The front legs of a tracked drilling rig fold down to steady it. Each leg hangs between two of these brackets on the chassis. Sizes are from the leg's pivot axis.

Requirements:
- Hold a 40 mm pivot pin, and a second 40 mm pin for the leg's cylinder, 65 mm ahead and 138 mm up. Neither pin turns in the bracket. Both pins measure 39.9 mm, so that the play comes off the pin.
- Join an upright steel end plate whose face is 60 mm behind the pivot. It reaches from 67 mm below to 188 mm above, and 78 mm to each side of the leg's middle plane.
- Leave 1 mm beside the leg, which is 92 mm wide.
- On the inner brackets, take the end of a 60 mm cross tube, 24 mm behind the pivot and 73 mm up.
- Cylinder: 77 kN pushing back toward the end plate, 52 kN pulling forward, shared by two brackets.
- Leg: while the cylinder pushes, the pivot pin is pulled forward with about 74 kN, shared likewise.
- Mud and stones; repairable by welding.
- 48 a year.

Both pins and the end plate can be joined by one flat shape, so I cut it from 20 mm S355 plate by laser and weld its back edge on. No bend or boss is needed. A laser's hole in 20 mm plate is too rough and tapered for pins with 0.1 mm of play, and welding pulls the brackets out of line. So the laser cuts the holes to 36 mm, and they are bored to the 40 mm drawn after welding, in line through both brackets of a leg.

In thrust each bracket takes 38.5 kN, and the pin presses with 38,500 / (40 × 20) = 48 MPa. In pull it takes 26 kN. The eye at the cylinder pin has a 42 mm radius, which leaves 22 mm of metal each side of the hole: 26,000 / (2 × 22 × 20) = 30 MPa. The pivot's eye is larger, with a 50 mm radius. It is pulled hardest in thrust, with 37 kN, and has 30 mm of metal each side of the hole: 37,000 / (2 × 30 × 20) = 31 MPa.

From the eyes the outline widens in straight lines to a back edge 237 mm long, so the weld has a long lever against the cylinder's pull. That edge stays 10 mm and 8 mm inside the ends of the end plate, and the bracket's outer face 11 mm inside its side, which leaves room for fillet welds all round.

The part in OpenSCAD (millimetres):

```openscad
// Leg bracket, lying flat: x runs forward and y up. The leg's pivot axis is at (480, 262), and the end plate's face at x = 420.

$fn = 192;

PIN = 40;
LUG = 20;
SILL_FRONT = 400;
LEG_PIVOT = [480, 262];
LEG_ANCHOR = [545, 400];

eps = 0.01;

difference() {
    linear_extrude(LUG)
        hull() {
            polygon([[SILL_FRONT + LUG, 205], LEG_PIVOT, [SILL_FRONT + LUG, 442]]);
            translate(LEG_PIVOT) circle(50);
            translate(LEG_ANCHOR) circle(42);
        }
    for (p = [LEG_PIVOT, LEG_ANCHOR])
        translate([p[0], p[1], -eps])
            cylinder(d = PIN, h = LUG + 2 * eps);
}
```
